- Keeps a flexible ball bearing from creeping off the oval cam of a hollow shaft.
- Distances are from the bearing's inner race face, along the shaft.
- The cam is 60.65 mm across its lobes. From there a cone falls to a round seat of 57.04 mm, which begins at 5.0 mm.
- The inner race is oval, 2 mm thick, and 64.6 mm across outside at the lobes.
- The shaft's next bearing starts at 10.2 mm.
- A ball retainer with a 65.8 mm bore turns round the first 1.8 mm.
- Thrust is about 110 N, at up to 4,800 rpm, in grease.
- One per reducer, 5,000 a year.

Only about 5 mm of round seat lies between the cone and the next bearing, which is little for a nut, its thread and a lock. A plain pressed ring does the job, turned from C45 tube with its bore ground.

The bore is 57 mm, 0.04 tight on the seat. It grips over about 3.7 mm between its chamfers. At roughly 9 MPa and a friction of 0.12 that holds π × 57 × 3.7 × 9 × 0.12 = 716 N, well above the 110 N of thrust.

The seat begins 5 mm from the race, so a skirt 5.2 mm long reaches back over the cone. Its 61.2 mm bore clears the cam's lobes by almost 0.3 mm. The skirt's end bears on the race round the two lobes, where the oval stands out far enough to meet it.

An outside of 64 mm leaves 0.9 mm to the retainer. The length of 9.7 mm stops about 0.5 mm short of the next bearing.

CAD program (CadQuery, mm):

```python
"""Shaft collar."""

import cadquery as cq

BREAK = 0.3  # chamfer of plain edges
LEAD_IN = 0.5  # chamfer of pilots and seats
ROOT = 0.5  # radius in turned corners
COLLAR_D, COLLAR_BORE, COLLAR_H, SKIRT_BORE, SKIRT_H = 64, 57, 9.7, 61.2, 5.2

collar_r, bore_r, skirt_r = COLLAR_D / 2, COLLAR_BORE / 2, SKIRT_BORE / 2

collar = (
    cq.Workplane("XZ")
    .moveTo(skirt_r, 0)
    .lineTo(collar_r - BREAK, 0)
    .lineTo(collar_r, BREAK)
    .lineTo(collar_r, COLLAR_H - BREAK)
    .lineTo(collar_r - BREAK, COLLAR_H)
    .lineTo(bore_r + BREAK, COLLAR_H)
    .lineTo(bore_r, COLLAR_H - BREAK)
    .lineTo(bore_r, SKIRT_H + LEAD_IN)
    .lineTo(bore_r + LEAD_IN, SKIRT_H)
    .lineTo(skirt_r - ROOT, SKIRT_H)
    .tangentArcPoint((skirt_r, SKIRT_H - ROOT), relative=False)
    .close()
    .revolve(360, (0, 0, 0), (0, 1, 0))
)

result = collar
```
